The trunk of a life-size figure stands on this part, which hinges on a 12 mm fore-and-aft pin, the lean axis and datum here, and straddles a joint piece 26 mm thick over its bushes and 12 mm in radius above the pin. Two spine plates bolt to it, with inner faces 100 mm apart and 6.6 mm holes 12 mm fore and aft at 40 mm up. It carries up to 1.2 kN vertically, leans 10° each way in use, and must come to a soft stop soon after that on two fixed cheeks, which lie 32 to 44 mm to each side with round tops reaching 5 mm above the axis; 12 are needed a year.

The load comes in at one central pin and leaves at two plates 100 mm apart. That makes a short beam on a forked stem, milled from one block of 6061 aluminium, 45 mm deep.

The beam is 24 mm high. With 1.2 kN at its middle, the bending stress is 1,200 × 100 / 4 / 4,320 = 7 MPa, so it stays stiff. Each end has two M6 threads 14 mm deep.

A slot 26.2 mm wide takes the joint piece with 0.1 mm of play per side. It ends 19 mm above the axis, 7 mm clear of the round top and still below the beam. The prongs left are 9.4 mm thick, and the pin presses on them with about 5 MPa.

For the soft stop, M4 threads under the beam, 38 mm to each side, take urethane buffers 15 mm high. They meet the cheeks at 10.6°.

The part in CadQuery (millimetres):

```python
"""Spine foot."""

import cadquery as cq

PITCH = {2: 0.4, 3: 0.5, 4: 0.7, 5: 0.8, 6: 1, 8: 1.25, 10: 1.5}
LEAD_IN = 0.4
X, Y, Z = cq.Vector(1, 0, 0), cq.Vector(0, 1, 0), cq.Vector(0, 0, 1)
CROSS, UJ_PIN = 24, 12
FORK_PLAY = 0.1
FOOT_X, FOOT_BAR, FOOT_SCREWS = 45, (28, 52), [(-12, 40), (12, 40)]
BUFFER_Y = 38
SPINE_Y = 50


def drill(body, spots, along, d, depth, point=False):
    """Holes from spots along a direction; a blind one ends in the drill's point."""
    for p in spots:
        start = cq.Vector(p)
        body = body.cut(cq.Workplane(obj=cq.Solid.makeCylinder(d / 2, depth, start, along)))
        if point:
            tip = cq.Solid.makeCone(d / 2, 0, 0.3 * d, start + along * depth, along)
            body = body.cut(cq.Workplane(obj=tip))
    return body


def tap(body, spots, along, m, depth):
    """Blind threads, drilled three pitches deeper."""
    body = drill(body, spots, along, m, depth)
    return drill(body, spots, along, round(m - PITCH[m], 1), depth + 3 * PITCH[m], point=True)


def foot_slot():
    half = CROSS / 2 + 1 + FORK_PLAY
    return cq.Workplane("XY", origin=(0, 0, 19)).rect(2 * half, 72).extrude(-40)


low, high = FOOT_BAR
foot = (
    cq.Workplane("YZ")
    .moveTo(-15, 0)
    .threePointArc((0, -15), (15, 0))
    .lineTo(15, low - 8.5)
    .tangentArcPoint((15 + 8.5, low), relative=False)
    .lineTo(SPINE_Y, low)
    .lineTo(SPINE_Y, high)
    .lineTo(-SPINE_Y, high)
    .lineTo(-SPINE_Y, low)
    .lineTo(-15 - 8.5, low)
    .tangentArcPoint((-15, low - 8.5), relative=False)
    .close()
    .extrude(FOOT_X / 2, both=True)
)

# A seat right through, with a lead-in at both ends.
foot = foot.faces(">X").workplane(origin=(0, 0, 0)).hole(UJ_PIN)
foot = foot.faces("<X or >X").edges(cq.selectors.RadiusNthSelector(0)).chamfer(LEAD_IN)

foot = foot.cut(foot_slot())
for s in (1, -1):
    foot = tap(foot, [(x, s * SPINE_Y, z) for x, z in FOOT_SCREWS], Y * -s, 6, 14)
    foot = tap(foot, [(0, s * BUFFER_Y, low)], Z, 4, 10)

result = foot
```
